- Job: keep an angled power plug seated in the back of a small motor drive on a running robot's shin, and take the pull of its lead.
- Datum: drive axis and the cover's flat back; heights outward.
- Cover: raised centre 49.6 mm across, with a rim 2.4 mm lower. Two of its M2 screws, on a 54 mm circle at ±45° from the plug's direction, may be replaced by longer ones.
- Plug: 11 × 16 mm, from 5.5 to 16.5 mm off the axis, top at 13.7 mm. Its 5 mm lead leaves toward the axis, 10.5 mm up.
- Lead clip: steel P-clip with one M4 screw, 10 mm beside the lead; its seat lies 3.3 mm below the lead's centre.
- Loads: tugs and footfall shocks at every stride.
- Outdoors, on a warm drive.
- 80 a year.

The strap has to do two things: stop the plug backing out, and hold the lead just behind it so that tugs never reach the contacts. I make both in one piece. A hood with walls of 1.6 to 1.7 mm closes over the plug, with 0.2 mm above it and 0.3 mm round it, and stays open where the lead leaves.

A pedestal beside the lead brings the P-clip to the right height. Its M4 nut sits in a hexagonal pocket from below, under 3 mm of nylon, so the cover traps it. Its screw could still shake out at the open end, so it goes in with thread locker.

A 4.6 mm plate joins hood and pedestal to two ears, which reach down past the raised centre to the rim. The M2 heads are sunk 2 mm into the ears.

Hood, pocket and stepped ears would need a mould with high cores. For 80 a year I print it in PA12 powder, which also insulates and takes shocks.

CAD program (CadQuery, mm):

```python
"""Ankle plug strap. z = 0 is the drive's mounting face; the cover's flat back lies at z = -78.8, and outward is -z. The plug is toward +x."""

import math
import cadquery as cq

CLEARANCE = {2: 2.2, 4: 4.5}
CAP_HEAD = {2: 3.8}  # ISO 4762
BOARD_T = 1.6
COVER_SCREW = 2
PLUG_NECK = 5
CLIP_BAND = 0.8
CLIP_NUT_SEAT = 3
BRANCH_D = 5
GUARD_EAR = 5  # an ear's height from the cover's rim to its screw's head

board, board_top = 45, -74.4
cover_rim, back = -76.4, -78.8
cover_pcd = 54
w, l, deep = 6, 16, 10  # the drive socket's body
grip = 6.5


def polar(r, angle, x=0.0, y=0.0):
    return x + r * math.cos(math.radians(angle)), y + r * math.sin(math.radians(angle))


def upright(z0):
    return cq.Workplane("XY", origin=(0, 0, z0))


def pad(u0, u1, v0, v1, z0, z1):
    return upright(z0).center((u0 + u1) / 2, (v0 + v1) / 2).rect(u1 - u0, v1 - v0).extrude(z1 - z0)


# The socket is on the board's back; the P-clip takes the lead's pull, in line with its plug and just behind it.
x, under = board / 2 - 9, board_top - BOARD_T
u = x - w / 2 - PLUG_NECK - 6.5
v = BRANCH_D / 2 + 7.5
pedestal = under - deep - grip / 2 + BRANCH_D / 2 + CLIP_BAND
roof = under - deep - grip - 0.2

ears = [polar(cover_pcd / 2, 45), polar(cover_pcd / 2, -45)]
e, r = ears[0][0], 3.4
ear_bottom = cover_rim - GUARD_EAR - 2

# The outline round both ears and the clip's end, joined by tangents
t = math.degrees(math.atan2(e, e - u) + math.acos((5 - r) / math.hypot(e - u, e)))
web = (
    upright(ear_bottom)
    .moveTo(e + r, -e)
    .lineTo(e + r, e)
    .threePointArc(polar(r, t / 2, e, e), polar(r, t, e, e))
    .lineTo(*polar(5, t, u, 0))
    .threePointArc((u - 5, 0), polar(5, -t, u, 0))
    .lineTo(*polar(r, -t, e, -e))
    .threePointArc(polar(r, -t / 2, e, -e), (e + r, -e))
    .close()
    .extrude(back - ear_bottom)
)

housing = pad(x - w / 2 - 3, x + w / 2 + 2, -l / 2 - 2, l / 2 + 2, roof - 1.6, back).edges("|Z").fillet(1)
clip_pad = pad(u - 5.5, u + 5.5, -4, v + 5.5, pedestal, back).edges("|Z").fillet(2)
plug = pad(x - w / 2 - PLUG_NECK - 0.3, x + w / 2 + 0.3, -l / 2 - 0.3, l / 2 + 0.3, roof, back)

strap = (
    upright(back).pushPoints(ears).circle(r).extrude(cover_rim - back)
    .cut(upright(back).circle(cover_pcd / 2 - 2).extrude(cover_rim - back))
    .union(web)
    .union(housing)
    .union(clip_pad)
    .cut(plug)
)

# The screw hole and the nut's hexagon under a P-clip that sits on nylon
strap = (
    strap
    .cut(upright(pedestal).center(u, v).circle(CLEARANCE[4] / 2).extrude(CLIP_NUT_SEAT))
    .cut(upright(pedestal + CLIP_NUT_SEAT).center(u, v).polygon(6, 2 * 4.2).extrude(5))
)

# Clearance holes under the heads' seats, and counterbores over them
strap = (
    strap
    .cut(upright(cover_rim - GUARD_EAR).pushPoints(ears).circle(CLEARANCE[COVER_SCREW] / 2).extrude(GUARD_EAR))
    .cut(upright(ear_bottom).pushPoints(ears).circle((CAP_HEAD[COVER_SCREW] + 0.6) / 2).extrude(2))
)

result = strap
```
